Two 1.2 mm plates sandwich the root of a drone's arm, a square tube 10 mm high with thin walls. At the pivot a sleeve lines them up. We need a second tie, 18.2 mm further out, that holds both plates to the tube and passes the rotor's torque of 0.2 N·m from tube to plates.

It sits in a reamed 4.5 mm hole through both walls. An M3 screw, 5 mm long under its head, comes in through each plate. Both screws must pull the plates firmly on to the tube, and must not meet inside. The joint is shaken at 200 Hz and gets thread locker. Four per craft make 4,000 a year.

The torque becomes a side load of 200 / 18.2 = 11 N, which is small. What matters is the fit.

I turn the post from 5 mm aluminium bar to 4.46 mm, 0.04 under the reamed hole, so it has almost no play in the tube. This diameter too is held to ±0.02 mm after anodising, since at ±0.1 mm a post could be 4.56 mm thick and not go in. It is 9.95 mm long, 0.05 less than the tube is high. The screws therefore clamp the plates on to the tube before they reach the post's ends. If it were longer than the tube, the plates would tighten on the post and stay loose on the tube. An ordinary turning tolerance of ±0.1 mm would allow just that, with a post of up to 10.05 mm. A much shorter post would avoid that, but would let the screws bend the tube's thin walls. The drawing therefore holds the anodised length to 9.95 ±0.02 mm, which leaves the post 0.03 to 0.07 mm short of a 10 mm tube. The tubes of each batch are measured before its posts are turned. If the lowest is under 10 mm, the posts are made shorter by the same amount.

An M3 thread runs right through. Each screw engages about 3.8 mm, more than its own diameter, and the tips stay 2.4 mm apart. The wall outside the thread is 0.7 mm, so the end chamfers are only 0.2 mm. The post needs no shoulder, because the plates shut it in. It is anodised red.

The part in CadQuery (millimetres):

```python
"""Root post."""

import cadquery as cq

TUBE = 10  # its height; if a batch's lowest tube measures less, that height
EDGE = 0.3  # lead-in of turned pieces
RUN_FIT = 0.04
NIP = 0.05  # a post is so much shorter than the tube that its screws clamp
M3 = 3
TUBE_HOLE = 4.5


def spacer_edge(d, bore):
    return round(min(EDGE, (d - bore) / 6), 1)


def make_spacer(d, bore, length):
    """A turned post or sleeve on z = 0."""
    return (
        cq.Workplane("XY")
        .circle(d / 2)
        .extrude(length)
        .edges("%CIRCLE")
        .chamfer(spacer_edge(d, bore))
        .faces(">Z")
        .workplane(origin=(0, 0, length))
        .hole(bore)
    )


ROOT_POST = (TUBE_HOLE - RUN_FIT, M3, TUBE - NIP)  # through the tube, shut in by the root plates; diameter and length ±0.02, anodised

result = make_spacer(*ROOT_POST)
```
